- This part holds the three road wheels on one side of a 168 kg tracked mower and hangs from two legs of the main frame.
- Datum: the middle wheel's axis, and the plane of the legs' outer faces.
- Wheels: 128 mm diameter, 106 mm wide, axes 278 mm apart, centred 86 mm outboard. Each turns on a stack of axle and spacers that reaches from 4 to 142 mm outboard, clamped by an M12 through-bolt.
- Legs: tubes 50 mm wide, centred 250 mm ahead and 206 mm behind. Their feet are 17 mm above the axis.
- The front idler's fork stands on this part, 73 mm above the axis, from 278 to 110 mm ahead.
- The track's inner face runs 64 mm below the axis.
- Load: at worst the whole weight, 1,650 N, at the wheels' centre line.
- Mud, stones, wet grass.
- 1,200 a year.

An inverted channel gives each axle a support at both ends and the idler fork a flat top. It is laser cut from 4 mm S235 and folded twice, so all six axle holes come from one flat blank.

Inside, the channel is 139 mm wide, 1 mm more than the axle stack. The stack goes in freely, and the through-bolt draws the flanges shut on it. The top's underside is 69 mm above the axis, which leaves 5 mm over the wheels.

The weight acts 86 mm outboard of the legs: 1,650 × 0.086 = 142 N m of twist. The inner flange lies flat on each leg for 48 mm, right up to the fold, so the twist enters as a couple between top and flange.

Between the wheels the flanges stop 15 mm below the axis. Lobes of 36 mm radius surround the bolt holes and stay 28 mm above the track. Curves of 50 mm radius lead into them. The underside is open, so mud drops out.

CAD program (FreeCAD, mm):

```python
"""Track frame. An inverted channel over the road wheels; the origin is on the middle axle, at the inner flange."""

import math

import FreeCAD as App
import Part
from FreeCAD import Vector

EDGE_BREAK = 0.3  # large sheets are brushed to this where a hand meets their cut edges
CLEAR = {3: 3.4, 5: 5.5, 6: 6.6, 8: 9, 10: 11, 12: 13.5}  # clearance holes, ISO 273
TUBE_W = 30
RAIL_Y = 309
RAIL_OUT = RAIL_Y + TUBE_W / 2
LEG_D = 25
TRACK_Y = 435
CARCASS = 14
LUG_H = 17
WHEEL_R = 64
WHEEL_PITCH = 278
WHEEL_Z = WHEEL_R + CARCASS + LUG_H
AXLE_BOLT = 12
FRAME_T, FRAME_TOP, FRAME_LOBE, FRAME_HEM, FRAME_NOSE = 4, 168, 36, 80, 16
FRAME_IN, FRAME_OUT = RAIL_OUT + LEG_D, TRACK_Y + 61


def rounded_block(y0, y1, top, radius):
    """A block along the frame, from y0 to y1 and up to top, with its two long top edges rounded."""
    length = 2 * (WHEEL_PITCH + 2 * FRAME_LOBE)
    bottom = -2 * FRAME_LOBE
    block = Part.makeBox(length, y1 - y0, top - bottom, Vector(-length / 2, y0, bottom))
    long_edges = [e for e in block.Edges if abs(e.Length - length) < 0.01 and abs(e.CenterOfMass.z - top) < 0.01]
    return block.makeFillet(radius, long_edges)


def lobe_blend(x, way, hem, radius):
    """Three points of the arc that joins the lobe at x to the hem; way is the side of the lobe, -1 or 1."""
    reach = math.sqrt((FRAME_LOBE + radius) ** 2 - (hem - radius) ** 2)
    axle = Vector(x, -1, 0)
    centre = Vector(x + way * reach, -1, hem - radius)
    on_lobe = axle + (centre - axle) * (FRAME_LOBE / (FRAME_LOBE + radius))
    on_hem = centre + Vector(0, 0, radius)
    middle = centre + (on_lobe + on_hem - centre * 2).normalize() * radius
    return [on_lobe, middle, on_hem]


def arc(a, b, c):
    """An arc edge through three points."""
    return Part.Arc(a, b, c).toShape()


def break_outline(sheet, t, edge):
    """Breaks the outline of a sheet t thick on both its faces. Holes stay square; an edge of 0 leaves it as cut."""
    if not edge:
        return sheet
    cuts, skins = [], []
    for face in sheet.Faces:
        is_cut = any(abs(line.Length - t) < 0.001 for line in face.Edges)
        (cuts if is_cut else skins).append(face)
    cut_edges = [line for face in cuts for line in face.Edges]
    outline = [line for face in skins for line in face.OuterWire.Edges if any(line.isSame(c) for c in cut_edges)]
    return sheet.makeChamfer(edge, outline)


edge = EDGE_BREAK

width, top, hem = FRAME_OUT - FRAME_IN, FRAME_TOP - WHEEL_Z, FRAME_HEM - WHEEL_Z

# the inside radius of each bend is the sheet thickness
frame = rounded_block(0, width, top, 2 * FRAME_T).cut(
    rounded_block(FRAME_T, width - FRAME_T, top - FRAME_T, FRAME_T))

# side outline, from the front nose along the lobes and the hem to the rear nose, and back over the top
nose_x = WHEEL_PITCH + FRAME_NOSE
nose_z = math.sqrt(FRAME_LOBE ** 2 - FRAME_NOSE ** 2)
front_nose, rear_nose = Vector(-nose_x, -1, nose_z), Vector(nose_x, -1, nose_z)
front = lobe_blend(-WHEEL_PITCH, 1, hem, 50)
middle_front = lobe_blend(0, -1, hem, 50)
middle_rear = lobe_blend(0, 1, hem, 50)
rear = lobe_blend(WHEEL_PITCH, -1, hem, 50)
outline = [
    arc(front_nose, Vector(-WHEEL_PITCH - FRAME_LOBE, -1, 0), front[0]),
    arc(*front),
    Part.LineSegment(front[2], middle_front[2]).toShape(),
    arc(*middle_front[::-1]),
    arc(middle_front[0], Vector(0, -1, -FRAME_LOBE), middle_rear[0]),
    arc(*middle_rear),
    Part.LineSegment(middle_rear[2], rear[2]).toShape(),
    arc(*rear[::-1]),
    arc(rear[0], Vector(WHEEL_PITCH + FRAME_LOBE, -1, 0), rear_nose),
]
outline += Part.makePolygon([
    rear_nose,
    Vector(nose_x, -1, FRAME_LOBE),
    Vector(WHEEL_PITCH, -1, top - FRAME_NOSE),
    Vector(WHEEL_PITCH, -1, top + 1),
    Vector(-WHEEL_PITCH, -1, top + 1),
    Vector(-WHEEL_PITCH, -1, top - FRAME_NOSE),
    Vector(-nose_x, -1, FRAME_LOBE),
    front_nose,
]).Edges
side = Part.Face(Part.Wire(outline)).extrude(Vector(0, width + 2, 0))
frame = frame.common(side)

for x in (-WHEEL_PITCH, 0, WHEEL_PITCH):
    frame = frame.cut(Part.makeCylinder(CLEAR[AXLE_BOLT] / 2, width + 2, Vector(x, -1, 0), Vector(0, 1, 0)))

frame = break_outline(frame.removeSplitter(), FRAME_T, edge)

result = frame
Part.show(result)
```
